A lithium polymer pack of 21 x 58 x 16 mm and 42 g rides inside the back plate of a small balancing cube. Design what holds it. The workshop swaps packs, and an old pack may swell by 1 to 2 mm.

Datum: the middle of the plate's inner side; x up, y right, depth inward. The plate is 3 mm thick and takes M2.5 x 6 countersunk screws at x ±29.5, y ±28.5 mm. The pack lies flat, its long side along y, centred at x = 6. Its leads leave downward at y = 24, between 12 and 19 mm deep.

The motor support starts 26.7 mm deep, and wheels turn beyond 37 mm up and to the right. A frame leg runs from the cube's centre, 46.7 mm deep, to the upper right back corner; keep 7 mm round its axis free.

In a drop the pack pulls with about 41 N in any direction. 300 a year.

The pack must stay put in a drop, yet have room to swell and come out easily. That suggests an open cradle with straps across it. Sintered PA12 gives the thin walls, slots and arms in one piece without supports.

The cradle is 22 x 59 mm inside, 0.5 mm clear all round, with a floor and walls of 1.6 mm. Two pairs of notches, 4.6 mm wide and 1 mm deep, keep the straps in place. The straps bear on the walls 18.8 mm above the floor, so the 16 mm pack has 2.8 mm left for soft pads and swelling. The walls end 22.8 mm deep, 3.9 mm short of the motor support.

Arms of 4 x 4 mm lead to four lugs on the plate's screws. Each lug has a melted-in insert, since the screws are undone again. A 7 mm wide notch in the lower wall lets the leads out. A round cut of 7.5 mm radius clears the leg. Both long walls also have two slots.

CAD program (CadQuery, mm):

```python
"""Battery holder. z = 0 is the plate's inner side and z points outward, so depths are negative."""

import math

import cadquery as cq

PLATE_T, PLATE_FACE = 3, 49.7
PLATE_SEAT = PLATE_FACE - PLATE_T
FORK_V = 6
BRACE_U = 29.5
BRACE_V = 28.5
BRACE_HOLES = [(u * BRACE_U, v * BRACE_V) for u in (1, -1) for v in (1, -1)]
INSERT_WALL = 0.5
INSERT_HOLE_L = 4.8
LEG_TO = 67.5
BATTERY = (21, 58, 16)
BATTERY_X = 6
BATTERY_PLAY = 0.5
HOLDER_GAP, HOLDER_FLOOR, HOLDER_WALL = 1.4, 1.6, 1.6
HOLDER_ARM_W, HOLDER_ARM_T, HOLDER_LUG_R, HOLDER_LUG_H = 4, 4, 3.8, 5.8
HOLDER_SLOT, HOLDER_SLOT_Y, HOLDER_SLOT_Z = (17, 3.5), 10.5, -16
LEG_RELIEF_R = 7.5  # where a leg passes the cradle
LEAD_NOTCH_W = 7
LEAD_NOTCH_Y = 24
LEAD_NOTCH_Z = -10.5
FOAM_SQUEEZED = 1.4
STRAP_W, STRAP_T, STRAP_Y, STRAP_PLAY = 3.6, 1, 6.5, 0.5
CRADLE = [size + 2 * (BATTERY_PLAY + HOLDER_WALL) for size in BATTERY[:2]]
FLOOR_Z = -HOLDER_GAP - HOLDER_FLOOR
STRAP_Z = FLOOR_Z - BATTERY[2] - 2 * FOAM_SQUEEZED  # the straps bear on the walls here, which stand proud of the pack
HOLDER_DEPTH = STRAP_T - STRAP_Z
DIAGONAL = cq.Plane((0, 0, -PLATE_SEAT), (1, 1, -2), (1, 1, 1))

holder = (
    cq.Workplane("XY", origin=(BATTERY_X, 0, -HOLDER_GAP))
    .rect(*CRADLE)
    .extrude(HOLDER_GAP - HOLDER_DEPTH)
    .edges("|Z")
    .fillet(HOLDER_WALL + 0.5)
)

arm_length = math.hypot(BRACE_U, BRACE_V - FORK_V) + HOLDER_ARM_W
arm_angle = math.degrees(math.atan2(BRACE_V - FORK_V, BRACE_U))
for side in (1, -1):
    arms = cq.Workplane("XY", origin=(0, 0, -HOLDER_GAP))
    straight = arms.pushPoints([(0, side * BRACE_V)]).rect(2 * BRACE_U, HOLDER_ARM_W).extrude(-HOLDER_ARM_T)
    slanted = (
        cq.Workplane("XY", origin=(0, 0, -HOLDER_GAP))
        .pushPoints([(-BRACE_U / 2, side * (BRACE_V + FORK_V) / 2)])
        .slot2D(arm_length, HOLDER_ARM_W, -side * arm_angle)
        .extrude(-HOLDER_ARM_T)
    )
    holder = holder.union(straight).union(slanted)

pocket = (
    cq.Workplane("XY", origin=(BATTERY_X, 0, FLOOR_Z))
    .rect(CRADLE[0] - 2 * HOLDER_WALL, CRADLE[1] - 2 * HOLDER_WALL)
    .extrude(-HOLDER_DEPTH)
    .edges("|Z")
    .fillet(0.5)
)
holder = holder.cut(pocket)

slot = cq.Workplane("XY").box(2 * CRADLE[0], *HOLDER_SLOT).edges("|X").fillet(1)
for y in (HOLDER_SLOT_Y, -HOLDER_SLOT_Y):
    holder = holder.cut(slot.translate((BATTERY_X, y, HOLDER_SLOT_Z)))

lead_notch = (  # the battery's leads leave here
    cq.Workplane("XY")
    .box(CRADLE[0], LEAD_NOTCH_W, 2 * (HOLDER_DEPTH + LEAD_NOTCH_Z))
    .edges("|X")
    .fillet(1)
    .translate((BATTERY_X - CRADLE[0] / 2, LEAD_NOTCH_Y, -HOLDER_DEPTH))
)
holder = holder.cut(lead_notch)

strap_notches = (  # a notch keeps each strap in its place
    cq.Workplane("XY", origin=(BATTERY_X, 0, STRAP_Z))
    .pushPoints([(0, STRAP_Y), (0, -STRAP_Y)])
    .rect(CRADLE[0], STRAP_W + 2 * STRAP_PLAY)
    .extrude(-STRAP_T)
)
holder = holder.cut(strap_notches)

leg_relief = cq.Workplane(DIAGONAL).circle(LEG_RELIEF_R).extrude(LEG_TO)
holder = holder.cut(leg_relief)

lugs = cq.Workplane("XY").pushPoints(BRACE_HOLES).circle(HOLDER_LUG_R).extrude(-HOLDER_LUG_H)
holder = (
    holder.union(lugs)
    .copyWorkplane(cq.Workplane("XY"))
    .pushPoints(BRACE_HOLES)
    .cboreHole(2, 2.5 + 2 * INSERT_WALL, INSERT_HOLE_L, HOLDER_LUG_H)
)

result = holder
```
